A powder hopper stands on a round neck housing, and an arm has to hold that housing from a column behind it. One per machine, 300 a year.

Datum: the outlet point on the hopper's axis. The axis leans back 35° from upright. The housing has a flat, 22 mm wide, facing the column, 30 mm from the axis and from 72 to 127 mm along it. The column's side face is vertical and lies 10 mm to the left of the axis's plane. Two 12 h7 dowel tubes with M8 bolts inside stand out of it, 340 and 380 mm back and 92 mm up.

Hopper and powder weigh about 10 kg, centred 230 mm back. Someone may also lean on the front rim, 219 mm back, with 200 N. The arm comes off for washing and must return to the same place. Food area.

The arm bridges about 250 mm and has to find its place again after every wash. I cut it from 304 plate, 20 mm thick. Centred on the axis, that thickness just reaches the column's face, and it fits the 22 mm flat with about 1 mm to spare on each side.

The front end is cut at 35° to lie on the housing's flat over 44 mm. From there the arm steps up to a straight bar 30 mm high at the column. Laser cutting gives this outline at no extra cost. The two holes are reamed to 12 mm, so the dowel tubes locate the arm and the bolts only clamp.

The weakest section is in the step, about 21.5 mm deep, 126 mm back. The moment is 200 × 93 + 100 × 104 = 29 N m. With 20 × 21.5² / 6 = 1,540 mm³ that gives 19 MPa, far below the yield point of 304.

The part in CadQuery (millimetres):

```python
"""Neck arm. The origin lies 1005 mm straight below the outlet point; x runs to the right, y back and z up."""

from math import cos, radians, tan
import cadquery as cq

FILM_X = 145
TILT = 35
OUTLET = (FILM_X, -25, 1005)

NECK_D = 64
COLUMN = 80
ARM_T, ARM_Z, NECK_FLAT = 20, (1082, 1112), NECK_D / 2 - 2  # neck arm, and the flat on the housing that it is welded to
COLUMN_AT = (-(COLUMN + ARM_T) / 2, 335)
ARM_BOLTS = [(COLUMN_AT[1] + 25 + s * 20, sum(ARM_Z) / 2) for s in (-1, 1)]
DOWEL_D = 12

low, top = ARM_Z
slope, off = tan(radians(TILT)), NECK_FLAT / cos(radians(TILT))
end = ARM_BOLTS[1][0] + 16
nose = [(off + (z - OUTLET[2]) * slope, z) for z in (low + 8, low - 28)]

arm = (
    cq.Workplane("YZ")
    .polyline([
        *nose,
        (nose[1][0] + 30, low - 28),
        (nose[1][0] + 80, low),
        (end, low),
        (end, top),
        (nose[0][0] + 75, top),
        (nose[0][0] + 25, low + 8),
    ])
    .close()
    .extrude(ARM_T / 2, both=True)
)

# the bends between the nose and the end, then the end's corners
arm = arm.edges("|X").filter(lambda e: nose[0][0] + 1 < e.Center().y < end - 1).fillet(10)
arm = arm.edges("|X and >Y").fillet(4)

dowels = cq.Workplane("YZ").pushPoints(ARM_BOLTS).circle(DOWEL_D / 2).extrude(ARM_T, both=True)

result = arm.cut(dowels)
```
